A drone's flight controller floats on four rubber grommets above a power board, and this post carries each grommet. An M3 screw runs down through a 7 mm washer, the post and the board into the frame, and its clamping force must not crush the rubber. Heights count from the power board's top: the controller, 1.6 mm thick, has its underside at 8.05 mm. The grommet has a 4.2 mm bore, is 7.5 mm across, and has 2.4 mm lips that should each be squeezed by 0.35 mm. Copper at 50.4 V begins 3.8 mm from the screw's axis, while the screw is joined to the frame. The yearly need is 1,000.

The post has to be a hard stop for the screw, so that its own height sets the squeeze, however tight the screw is. I turn it from aluminium 6061-T6 and tumble off the burrs.

Its shoulder, 7 mm across, carries the lower lip at 6 mm. A 4.2 mm sleeve fills the grommet and ends at 11.7 mm, where the washer lands. That leaves 5.7 mm for a grommet 6.4 mm high, or 0.35 mm of squeeze a lip.

A metal post near live copper needs distance. The foot is therefore only 5.5 mm across and 1 mm high. Centred, it keeps 1.05 mm from the copper, and the wider shoulder stays 1 mm above it.

The sleeve's wall, 0.5 mm round the 3.2 mm bore, is the weak section. At 0.5 N m the screw pulls about 830 N, which is 143 MPa there, so I would not tighten it further.

The part in CadQuery (millimetres):

```python
"""Damper post."""

import cadquery as cq

M3_HOLE = 3.2
BOARD_T = 1.6
SPACER_H = 6
GROMMET_LIP = 2.4
POST_D, SLEEVE_D, GROMMET_SQUEEZE = 7, 4.2, 0.35  # the screws clamp through the posts, which set the squeeze
POST_FOOT_D, POST_FOOT_H = 5.5, 1  # the posts are joined to the frame, so their feet keep clear of the battery's copper
POST_H = SPACER_H + 2 * (GROMMET_LIP - GROMMET_SQUEEZE) + BOARD_T

result = (
    cq.Workplane("XY")
    .circle(POST_FOOT_D / 2)
    .extrude(POST_FOOT_H)
    .faces(">Z")
    .workplane()
    .circle(POST_D / 2)
    .extrude(SPACER_H - POST_FOOT_H)
    .faces(">Z")
    .workplane()
    .circle(SLEEVE_D / 2)
    .extrude(POST_H - SPACER_H)
    .faces(">Z")
    .workplane()
    .hole(M3_HOLE)
)
```
